Close the top of a motor housing and let two cables out, 4.2 and 3.6 mm thick. The housing is a 48 × 52 mm tube with 3 mm outer corners. Inside its mouth, flush with the rim, sits a plate 6 mm thick with M3 threads at ±18.5 mm (x) and ±17 mm (y) from the tube's axis.

The cables come up together at x = −9, y = −15.5, through a rubber bush for a 12.5 mm hole. The bush is 8 mm long and has to pass through the plate as well. From there the cables turn to the rear, toward −x, and should not stand much above the cap. There is 20 mm of height over the rim.

Someone may rest a hand on it, 100 N at most. The room is clean and dry. Two go on each machine, 60 a year.

Strength is no issue; the cables decide the shape. A thin flat lid would let them bend above the top, where a hand catches them. So I mill a 12 mm aluminium cap, 48 × 52 mm, flush with the tube, and cut a notch 22 × 18 mm and 10 mm deep in the rear corner over the cables. They make most of their bend inside it.

The notch leaves a 2 mm floor. With the 6 mm plate below, that matches the bush's 8 mm, so one bush lines both holes.

Three M3 screws go through the full thickness with their heads sunk 3.3 mm. The fourth thread falls inside the notch, so its screw is a short button-head one on the thin floor, beside the cable hole. The cap is anodised all over.

CAD program (FreeCAD, mm):

```python
"""Tower cap. The tube's axis stands at x = -56, y = 0, and its rim is at z = 554."""

import FreeCAD as App
import Part
from FreeCAD import Vector

DOWN = Vector(0, 0, -1)
CLEAR = {2: 2.4, 2.5: 2.9, 3: 3.4, 4: 4.5, 5: 5.5, 6: 6.6, 8: 9.0}
COUNTERBORE = {2.5: 5.2, 3: 6.2, 4: 7.8, 5: 9.5, 6: 11.0, 8: 15.0}


def grid(xs, ys, zs):
    return [(x, y, z) for x in xs for y in ys for z in zs]


def both(v, about=0):
    return (about - v, about + v)


SCREW_X = -56
TOWER = (48, 52)
TOWER_TOP = 554
CAP_T = 12
CAP_NOTCH, CAP_CABLE, CAP_WAY = (SCREW_X - 2, -8), (SCREW_X - 9, -15.5), 12.5
CAP_HOLES = grid(both(18.5, SCREW_X), both(17), (TOWER_TOP + CAP_T,))


def prism(u, v, span, radius):
    """An upright block with rounded vertical edges."""
    box = Part.makeBox(u[1] - u[0], v[1] - v[0], span[1] - span[0], Vector(u[0], v[0], span[0]))
    return box.makeFillet(radius, [e for e in box.Edges if e.BoundBox.ZLength > 1])


def rods(points, way, d, length):
    return [Part.makeCylinder(d / 2, length, Vector(*p), way) for p in points]


def cleared(faces, d, grip, sunk=0):
    """Clearance holes for screws that enter at `faces` and reach their thread after `grip`."""
    tools = rods(faces, DOWN, CLEAR[d], grip)
    if sunk:
        tools += rods(faces, DOWN, COUNTERBORE[d], sunk)
    return tools


x, y, top = both(TOWER[0] / 2, SCREW_X), both(TOWER[1] / 2), TOWER_TOP + CAP_T
p = prism(x, y, (TOWER_TOP, top), 3)
p = p.cut(prism((x[0] - 5, CAP_NOTCH[0]), (y[0] - 5, CAP_NOTCH[1]), (TOWER_TOP + 2, top), 2))

tools = rods([(*CAP_CABLE, TOWER_TOP + 2)], DOWN, CAP_WAY, 2)
tools += cleared(CAP_HOLES[1:], 3, CAP_T, 3.3)
tools += cleared([(*CAP_HOLES[0][:2], TOWER_TOP + 2)], 3, 2)
for tool in tools:
    p = p.cut(tool)

result = p.removeSplitter()
Part.show(result)
```
